A motorised walker's rear wheel turns on a fixed axle that stands out from one side of an aluminium motor housing.

Measured outward from the housing's outer face:
- the housing is 39 mm thick at its bore of 12 mm, and the axle must sit in it without play or turning;
- two ball bearings, 12 mm bore and 8 mm wide, lie at 0 to 8 and 20 to 28 mm, with a spacer between;
- a 2 mm washer and a 5 mm thin M10 nut clamp them;
- the wheel's cap leaves 36.8 mm in all;
- the tyre's middle is at 19 mm.

On a door sill the wheel loads it with 465 N. The wheel must come off for repair while the axle stays. 6,000 are needed each year, for use in rain.

Bending is mild: 465 N x 19 mm = 8.8 N m at the housing's face, or 52 N/mm² in a 12 mm bar. The bearings' bore sets the diameter, not the load.

A plain pin with a head and a thread is a bolt in all but name, so it is cold headed from 23MnB4 with a rolled thread. At 6,000 a year this wastes far less steel than turning an 18 mm head from bar. Only the seats are ground. Bare, this steel would rust in the rain, so the whole axle is then zinc plated; the diameters below are over the zinc.

The head, 2.5 mm thick, lies against the housing's inner face and takes the nut's pull. The length in the housing is 12.03 mm across, a press fit that stays put when the wheel comes off. Beyond it the axle drops to 12.00 mm for the bearings.

The journal ends 2 mm inside the outer bearing, so that the nut clamps the rings and not the axle's shoulder. After a short neck the M10 thread ends 36 mm out, 0.8 mm clear of the cap.

The part in build123d (millimetres):

```python
"""Drive axle. Z points outward, and the housing's outer face lies at Z = 27."""

import math
from build123d import *

housing_inner = -12
housing_outer = 27
axle_d = 12
hub_bearings_z = (27, 47)


def sin(angle):
    return math.sin(math.radians(angle))


def tan(angle):
    return math.tan(math.radians(angle))


def corner(before, point, after):
    """Start, middle and end of a corner (x, y, radius) of a polyline."""
    p, r = Vector(*point[:2]), point[2] if len(point) > 2 else 0
    if not r:
        return p, p, p
    a, b = (Vector(*before[:2]) - p).normalized(), (Vector(*after[:2]) - p).normalized()
    half = a.get_angle(b) / 2
    return p + a * (r / tan(half)), p + (a + b).normalized() * (r / sin(half) - r), p + b * (r / tan(half))


def outline(*points):
    """A face through corners (x, y) or (x, y, radius)."""
    if sum(a[0] * b[1] - b[0] * a[1] for a, b in zip(points, points[1:] + points[:1])) < 0:
        points = points[::-1]
    corners = [corner(points[i - 1], p, points[(i + 1) % len(points)]) for i, p in enumerate(points)]
    edges = []
    for (start, middle, end), following in zip(corners, corners[1:] + corners[:1]):
        if (end - start).length > 1e-6:
            edges.append(Edge.make_three_point_arc(start, middle, end))
        if (following[0] - end).length > 1e-6:
            edges.append(Edge.make_line(end, following[0]))
    return Face(Wire(edges))


def spin(*profile, mode=Mode.ADD, on=Plane.XY):
    """Revolves corners (r, z) or (r, z, radius) about Z."""
    return revolve(on * (Plane.XZ * outline(*profile)), Axis(on.origin, on.z_dir), mode=mode)


axle_end, axle_shoulder, axle_thread_end = (hub_bearings_z[1] + z for z in (16, 6, 8.6))
axle_profile = [(8.5, housing_inner - 2.5), (9, housing_inner - 2), (9, housing_inner), (axle_d / 2 + 0.015, housing_inner), (axle_d / 2 + 0.015, housing_outer - 2), (axle_d / 2, housing_outer - 1),
                (axle_d / 2, axle_shoulder), (4.5, axle_shoulder + 1), (4.5, axle_thread_end), (5, axle_thread_end), (5, axle_end - 0.8), (4.2, axle_end)]

with BuildPart() as part:
    spin((0, axle_profile[0][1]), *axle_profile, (0, axle_end))

result = part.part
```
